- An adjustable end stop for an air piston, set from outside while the cylinder is under pressure.
- Datum: cover's inner face. A seat 8 mm across runs from 0.9 to 5 mm behind it, then an M5 x 0.8 thread to the outer face at 10 mm.
- The piston must stop 1.1 mm before the datum, adjustable by 0.47 mm either way.
- The piston's face is flat, with a 3.5 mm hole from which a 3 mm damper rod also lands on the stop.
- Outside, a lock nut 2.2 mm thick holds the setting while a key turns the stop.
- Steady load 608 N; pressure 8 bar. It must neither leak nor blow out.
- Two per product, 1,000 a year.

Pressure must not drive the stop out, so its head is on the inside. At 7.9 mm it fills the 8 mm seat, and a groove 6.4 mm across squeezes a 6 x 1 mm O-ring by 20%.

The head is 5.3 mm long. It starts 1.1 mm in front of the cover and leaves 0.8 mm behind it, so 0.47 mm of adjustment fits. The seal stays in the seat at both ends of that range.

The full length is 17 mm. About 5.9 mm stands outside, enough for the nut and some spare thread. A 2.5 mm hexagon socket in that end takes the key.

The weakest section is the 3.9 mm thread relief: 608 / 11.9 = 51 MPa. The plain front face gives the damper rod and the piston a flat landing. The screw is turned from 42CrMo4, its socket broached, and nickel plated against rust.

The model, in FreeCAD:

```python
"""Stop screw. The piston meets its face at z = 0."""

import math
import FreeCAD as App
import Part
from FreeCAD import Vector

DRILL_POINT = 140
EDGE = 0.3  # broken edges and lead-ins
STOP_THREAD, STOP_LENGTH = 5, 17
STOP_HEAD, STOP_HEAD_T = 7.9, 5.3
STOP_GROOVE = (3.6, 1.4, 6.4)  # at: its middle, width, d
STOP_RELIEF = (STOP_HEAD_T + 0.5, 1, 3.9)
STOP_KEY, STOP_KEY_DEPTH, STOP_KEY_PILOT, STOP_PILOT_DEPTH = 2.5, 2.5, 2.6, 3


def point_length(d):
    return d / 2 / math.tan(math.radians(DRILL_POINT / 2))


def half_section(*points):
    """A turned outline of (diameter, z) corners."""
    corners = [Vector(d / 2, 0, z) for d, z in points]
    return Part.Face(Part.makePolygon(corners + corners[:1]))


def hexagon(flats, z):
    radius = flats / 2 / math.cos(math.radians(30))
    corners = [Vector(radius * math.cos(math.radians(60 * i)), radius * math.sin(math.radians(60 * i)), z)
               for i in range(6)]
    return Part.Face(Part.makePolygon(corners + corners[:1]))


d = STOP_THREAD
groove_at, groove_width, groove_d = STOP_GROOVE
relief_at, relief_width, relief_d = STOP_RELIEF
pilot_floor = STOP_LENGTH - STOP_PILOT_DEPTH

screw = half_section(
    (0, 0), (STOP_HEAD - 2 * EDGE, 0), (STOP_HEAD, EDGE),
    # retaining groove in the head
    (STOP_HEAD, groove_at - groove_width / 2), (groove_d, groove_at - groove_width / 2),
    (groove_d, groove_at + groove_width / 2), (STOP_HEAD, groove_at + groove_width / 2),
    (STOP_HEAD, STOP_HEAD_T - EDGE), (STOP_HEAD - 2 * EDGE, STOP_HEAD_T),
    # thread relief under the head
    (relief_d, STOP_HEAD_T), (relief_d, relief_at + relief_width / 2), (d, relief_at + relief_width / 2),
    (d, STOP_LENGTH - 0.5), (d - 1, STOP_LENGTH),
    # drilled pilot of the key
    (STOP_KEY_PILOT, STOP_LENGTH), (STOP_KEY_PILOT, pilot_floor),
    (0, pilot_floor - point_length(STOP_KEY_PILOT)),
).revolve(Vector(0, 0, 0), Vector(0, 0, 1), 360)

key = hexagon(STOP_KEY, STOP_LENGTH).extrude(Vector(0, 0, -STOP_KEY_DEPTH))
screw = screw.cut(key).removeSplitter()

result = screw
Part.show(result)
```
